- Carries one lidar (110 g) under a robot's base plate, closes the opening it goes in by, and comes out downward with it for service.
- Datum: the lidar's axis, y toward the robot's end, z = 0 on the base plate's underside.
- Opening in the base plate: x ±37, y −47 to +17. M4 threads in the plate at (±44, −15).
- Lidar: four M3 spacers standing on z = 0 at (±26, ±11).
- A rubber rim is glued under the base plate; its inner edge lies at y 19 in the middle and 17.4 at x ±51.
- On removal, hatch and lidar drop 3 mm, move 8 mm inward, then come down. Nothing may catch in the opening.
- The floor is 28 mm below; the hatch and its screw heads must stay within 8 mm of the plate. Dust, and knocks from door sills.
- 80 a year.

The hatch has to hang a light sensor, cover a hole and survive a scrape, so a flat plate is enough. I laser cut it from 3.04 mm mild steel and powder coat it black. With no bends or lips, nothing catches when it shifts 8 mm inward on its way out.

It measures 102 x 71 mm with 5 mm corners. It laps the opening by 14 mm on both sides, where the two M4 screws sit in 4.5 mm holes, and by 7 mm at the inner edge. At the outer edge it ends flush with the opening at y 17, because the rubber rim begins only 0.7 mm beyond it near the hatch's corners.

Four 3.4 mm holes take the lidar's M3 screws from below. The outer pair leaves 4.3 mm of steel to the edge. Plate and screw heads together hang a little over 5 mm below the base, inside the 8 mm allowed.

CAD program (CadQuery, mm):

```python
"""Lidar hatch. Here y counts from the robot's middle, so the lidar's axis is at y = 259; z = 0 is the hatch's underside, and the base plate lies on its top at z = 3.04."""

import cadquery as cq

SIDES = (-1, 1)
CLEARANCE = {3: 3.4, 4: 4.5, 5: 5.5, 6: 6.6, 8: 9}
SHEET = 3.04


def four(x, y):
    """The corners of a rectangle about the origin."""
    return [(a * x, b * y) for a in SIDES for b in SIDES]


def shifted(points, x, y):
    return [(x + u, y + v) for u, v in points]


HATCH_LAP = 14
HATCH_SCREW_OFF = 7
LIDAR_Y = 259
LIDAR_FEET = four(26, 11)
LIDAR_ROOM = (37, 212, 276)


def holes(points, diameter):
    """Round cutters through the sheet."""
    return cq.Workplane("XY").pushPoints(points).circle(diameter / 2).extrude(SHEET)


def plate_between(x0, x1, y0, y1, corner):
    return (
        cq.Workplane("XY")
        .center((x0 + x1) / 2, (y0 + y1) / 2)
        .rect(x1 - x0, y1 - y0)
        .extrude(SHEET)
        .edges("|Z")
        .fillet(corner)
    )


LIDAR_HATCH_SCREWS = [(side * (LIDAR_ROOM[0] + HATCH_SCREW_OFF), sum(LIDAR_ROOM[1:]) / 2) for side in SIDES]

half, inner, outer = LIDAR_ROOM
hatch = (
    plate_between(-half - HATCH_LAP, half + HATCH_LAP, inner - HATCH_LAP / 2, outer, 5)
    .cut(holes(LIDAR_HATCH_SCREWS, CLEARANCE[4]))
    .cut(holes(shifted(LIDAR_FEET, 0, LIDAR_Y), CLEARANCE[3]))
)

result = hatch
```
